Between the two bearings of a swivel caster, something must carry the clamping force from one inner ring to the other.
- The bearings are 6002: bore 15 mm, inner ring 20.4 across.
- Their outer rings rest on shoulders 34 mm apart, in a housing bored 28 between them.
- A 14.98 mm stem passes through. An M12 nut clamps the stack; allow 15 kN.
- The clamping must not load the balls sideways, and the part must not touch the outer rings or the housing.
- It turns with the stem, out of sight, where some damp gets in. 600 a year.

This is a plain sleeve, drilled and parted from bright free-cutting bar, which is the cheapest way to two square faces. Its length matters most. At 34 mm it matches the distance between the housing's shoulders, so tightening the nut closes the inner rings on the sleeve and does not squeeze the balls. That holds only if the sleeve is never the shorter of the two, and 15 kN shortens it by 0.02 mm. So the sleeve is held to 34.00 to 34.05 mm, plating included, and the shoulders to 33.93 to 33.98. The upper bearing goes in last, and only until its inner ring meets the sleeve.

The outside is 20 mm, just inside the inner ring's 20.4, and clears the housing by 4 mm all round. The bore of 15.5 slips over the stem with half a millimetre to spare, since the bearings do the centring. That leaves 125 mm² of steel, and 15 kN puts 120 MPa on it. Tumbling takes off the burrs that would hold the faces apart, and zinc plating deals with the damp.

CAD program (build123d, mm):

```python
"""Stem spacer."""

from build123d import *

HEAD_L = 52
BEARINGS = {"608": (8, 22, 7, 12.5), "6000": (10, 26, 8, 15.1), "6001": (12, 28, 8, 17.1), "6002": (15, 32, 9, 20.4), "6004": (20, 42, 12, 27)}


def outline(points, plane=Plane.XY):
    """A sketch through corners (u, v) or (u, v, radius)."""
    with BuildSketch() as sketch:
        with BuildLine():
            Polyline(*[p[:2] for p in points], close=True)
        make_face()
        for u, v, radius in (p for p in points if len(p) == 3):
            fillet(sketch.vertices().sort_by_distance((u, v, 0))[0], radius)
    return plane * sketch.sketch


def half_section(points):
    """A sketch through corners (radius, z), to be turned about Z."""
    return outline(points, Plane.XZ)


def ring_section(bore, outside, z0, z1):
    return half_section([(bore / 2, z0), (outside / 2, z0), (outside / 2, z1), (bore / 2, z1)])


STEM_SPACER = (15.5, 20, HEAD_L - 2 * BEARINGS["6002"][2])


def spacer(bore, outside, length):
    with BuildPart() as p:
        revolve(ring_section(bore, outside, 0, length), Axis.Z)
    return p.part


result = spacer(*STEM_SPACER)
```
